A hanging stage light also has to stand on the floor, and this folding leg is its second foot. It hinges inside a U-shaped hanger whose arms are 256 mm apart inside, on 8 mm pins, with a 1 mm disc spring between leg and hanger on each side; a second 8 mm pin, 12 mm from the hinge towards the hanger's crossbar, must stop it when folded and at 68 degrees open. From the hinge, the hanger's crossbar starts at 175 mm, and the light's head, 244 mm wide where it passes the leg, sweeps out to 155 mm. Folded, the leg must leave access to a central M12 bolt with its 24 mm washer and to 6 mm holes 57 mm either side. Standing, it carries 65 N, which presses each stop pin with about 200 N. Outdoor use; 4,000 a year.

The leg is a second U, laser-cut from 2.5 mm S235, bent and powder-coated. Folded, its crossbar lies between 168.5 and 171 mm from the hinge, clear of both the head's sweep and the hanger. Open, it stands in the head's way: the head tilts about an axis 63 mm from the hinge, on the side away from the hanger's crossbar, and reaches 218 mm from that axis, while the leg's nearest edge is at 196 mm. On the floor the head can therefore tilt back only to straight up; much further and it strikes the leg. The arms are 249 mm apart inside, 2.5 mm clear of the head on each side.

Plain steel is enough. The 200 N on a stop pin bears on 8 x 2.5 mm, or 10 MPa.

Each arm ends in a 39 mm eye that holds an 8.5 mm hinge hole and an arc slot of the same width. The slot's two ends are the stops. The load holds the leg open against one, and the friction of the disc springs holds it folded, so no latch is needed. Between hole and slot 3.5 mm of metal remains.

The crossbar widens from 26 to 40 mm in the middle. That leaves 7 mm on each side of the 26 mm hole, which passes the bolt's washer. Two 23 mm holes give access to the side holes.

The model, in OpenSCAD:

```openscad
// Inner yoke.

$fn = 96;

YOKE_X = 128;
STRAP = 40;
DISC_R = 40;
CLAMP_PITCH = 57;
ACCESS_D = 23;
BOLT_ACCESS_D = 26;  // the leg's middle hole passes the washer and socket of the hanger's M12 bolt
STOP_R = 12;
SPREAD = 68;
LEG_T = 2.5;
LEG_L = 171;
LEG_W = 26;
LEG_BEND = 30;
LEG_FLAT = 82;
LEG_EYE = 19.5;
SLEEVE_D = 8;
LEG_GAP = 1;
LEG_X = YOKE_X - LEG_GAP - LEG_T;

eps = 0.01;

function polar(radius, angle) = radius * [cos(angle), sin(angle)];

// Extrudes a profile drawn in y and z to both sides along x.
module along_x(length) {
    rotate([90, 0, 90])
        linear_extrude(height = length, center = true)
            children();
}

// A U of sheet, wider than any blank, seen along y.
module strap(inner, thickness, length, bend, top) {
    outer = inner + thickness;
    flat = inner - bend;
    bend_z = thickness - length + bend;

    module outline(half, radius, end) {
        hull() {
            for (x = [-flat, flat])
                translate([x, bend_z]) circle(r = radius);
            translate([-half, bend_z]) square([2 * half, end - bend_z]);
        }
    }

    rotate([90, 0, 0])
        linear_extrude(height = 2 * (DISC_R + 1), center = true)
            difference() {
                outline(outer, bend + thickness, top);
                outline(inner, bend, top + eps);
            }
}

// A slot that stops a pin at two angles, counted from straight down.
module arc_slot(radius, start, end, pin, width) {
    play = (width - pin) / 2 / radius * 180 / PI;
    first = start + play - 90;
    last = end - play - 90;
    steps = 48;
    polygon(concat(
        [for (i = [0:steps]) polar(radius + width / 2, first + (last - first) * i / steps)],
        [for (i = [1:steps - 1]) polar(radius, last) + polar(width / 2, last + 180 * i / steps)],
        [for (i = [0:steps]) polar(radius - width / 2, last + (first - last) * i / steps)],
        [for (i = [1:steps - 1]) polar(radius, first) + polar(width / 2, first + 180 + 180 * i / steps)]
    ));
}

// Both arms of the inner yoke in one block, with the hinge at the origin.
module leg_arm(length) {
    along_x(2 * YOKE_X)
        difference() {
            union() {
                circle(r = LEG_EYE);
                translate([-LEG_W / 2, -length - eps]) square([LEG_W, length + eps]);
            }
            circle(r = SLEEVE_D / 2 + 0.25);
            arc_slot(STOP_R, -SPREAD, 0, SLEEVE_D, SLEEVE_D + 0.5);
        }
}

// The widened middle of the inner yoke.
module leg_foot() {
    end = LEG_X - LEG_BEND;
    half = [[LEG_FLAT, -STRAP / 2], [end, -LEG_W / 2], [end, LEG_W / 2], [LEG_FLAT, STRAP / 2]];
    translate([0, 0, -LEG_L - eps])
        linear_extrude(height = LEG_T + 2 * eps)
            polygon(concat(half, -half));
}

module access() {
    translate([0, 0, -LEG_L - 1])
        linear_extrude(height = LEG_T + 2) {
            circle(d = BOLT_ACCESS_D);
            for (x = [-CLAMP_PITCH, CLAMP_PITCH])
                translate([x, 0]) circle(d = ACCESS_D);
        }
}

difference() {
    intersection() {
        union() {
            leg_arm(LEG_L);
            leg_foot();
        }
        strap(LEG_X, LEG_T, LEG_L, LEG_BEND, LEG_EYE + eps);
    }
    access();
}
```
